The knife rotor of a chaff cutter is driven by one V-belt. Its pulley must also store energy, since each cut briefly takes more than the motor gives. Axial positions are from the belt's middle plane, outward.

- Belt: B section, 17 × 11 mm, from a 100 mm pulley at 1,440 rpm. The rotor needs 450 to 500 rpm.
- Shaft: 25 mm, ending 36 mm outward, with an 8 × 7 × 45 mm key centred 11 mm outward.
- Torque: 30 N·m.
- Stored energy: at least 80 J at 470 rpm.
- Room: 160 mm radius. A bearing ring ends 31 mm inward, and a guard stands 44 mm outward. The guard reaches down only to 44 mm below the shaft's axis; the belt runs on below it to the motor.
- Dusty, damp air.
- 600 a year.

Speed and stored energy both ask for a large, heavy wheel. At 295 mm outside diameter it turns at about 470 rpm and fits the room. Cast iron puts weight in the rim cheaply in machining, and 600 a year suits sand casting. Inertia is about 0.075 kg·m², so it stores ½ × 0.075 × 49.2² = 91 J.

The rim is 28 mm wide. Its groove is 15 mm deep at 38 degrees, with over 5 mm of iron beneath it. The web is 18 mm thick, with four round windows of 88 mm that leave spokes about 23 mm wide. Faces and windows have 2 degrees of draft.

The 56 mm hub runs from 14 mm inward to the shaft's end, so it covers the whole key. Bore and groove are turned in one holding, to run true. The keyway is broached, and an M8 set screw over the key holds the pulley endwise.

The wheel is not safe to run with the upper guard alone. That leaves its lowest 103 mm bare, where the spokes can strike a hand put through a window and the belt can draw fingers into the groove. So the guard's designer is asked for a second, fixed guard, screwed to the frame. It must enclose this part of the wheel, the belt and the motor's pulley, down to 520 mm below the shaft's axis, and leave room for the motor to slide 53 mm back as the belt is tightened. The machine must not run without it.

CAD program (FreeCAD, mm):

```python
"""Large pulley."""

import FreeCAD as App
import Part
from FreeCAD import Vector
from math import radians, tan

SHAFT_D = 25
BELT_W = 17
GROOVE_H = 15
GROOVE_ANGLE = 38
PULLEY_D, PULLEY_W, PULLEY_RIM, PULLEY_WEB, PULLEY_HUB = 295, 28, 127, 18, (-14, 36)
HUB_D, HUB_SCREW, DRAFT = 56, 9, 2
KEYS = {20: (6, 6, 3.5, 12.8), 25: (8, 7, 4, 15.8), 28: (8, 7, 4, 17.3)}
KEY_PLAY = 0.08  # hub keyways are D10


def keyway(body, bore, screw_z, screw=8, hub=HUB_D):
    """Cuts a bore along Z with its keyway toward +X, and the thread for a set screw over the key."""
    width, _, _, roof = KEYS[bore]
    shaft = Part.makeCylinder(bore / 2, 200, Vector(0, 0, -100))
    key = Part.makeBox(roof, width + KEY_PLAY, 200, Vector(0, -(width + KEY_PLAY) / 2, -100))
    thread = Part.makeCylinder(screw / 2, hub / 2 - roof + 1, Vector(roof, 0, screw_z), Vector(1, 0, 0))
    return body.cut(shaft).cut(key).cut(thread)


def turned(points):
    """A solid of revolution about Z from (r, z) points."""
    outline = Part.makePolygon([Vector(r, 0, z) for r, z in points + points[:1]])
    return Part.Face(outline).revolve(Vector(0, 0, 0), Vector(0, 0, 1), 360)


def cast_wheel(outer, width, rim, web, hub, windows, radius=3):
    """Hub, web and rim of a cast wheel, drafted both ways from z = 0, with windows through the web."""
    lean, sides = tan(radians(DRAFT)), []
    for s, end in zip((-1, 1), hub):
        sides.append([(0, end), (HUB_D / 2, end), (HUB_D / 2 + lean * (abs(end) - web / 2), s * web / 2),
                      (rim, s * web / 2), (rim + lean * (width - web) / 2, s * width / 2), (outer, s * width / 2)])
    wheel = turned(sides[0] + sides[1][::-1])
    corners = [e for e in wheel.Edges
               if isinstance(e.Curve, Part.Circle) and abs(abs(e.Curve.Center.z) - web / 2) < 0.01]
    return wheel.makeFillet(radius, corners).cut(windows)


def pulley_windows(height):
    wide = 44 + height * tan(radians(DRAFT))
    windows = []
    for angle in (0, 90, 180, 270):
        centre = App.Rotation(Vector(0, 0, 1), angle).multVec(Vector(79, 0, 0))
        for s in (-1, 1):
            windows.append(Part.makeCone(44, wide, height, centre, Vector(0, 0, s)))
    return windows


def belt_section(r, depth, angle=GROOVE_ANGLE):
    foot = BELT_W / 2 - depth * tan(radians(angle / 2))
    return [(r, -BELT_W / 2), (r, BELT_W / 2), (r - depth, foot), (r - depth, -foot)]


pulley = cast_wheel(PULLEY_D / 2, PULLEY_W, PULLEY_RIM, PULLEY_WEB, PULLEY_HUB, pulley_windows(PULLEY_W))
pulley = pulley.cut(turned(belt_section(PULLEY_D / 2, GROOVE_H)))
pulley = keyway(pulley, SHAFT_D, PULLEY_HUB[1] - HUB_SCREW)

result = pulley
Part.show(result)
```
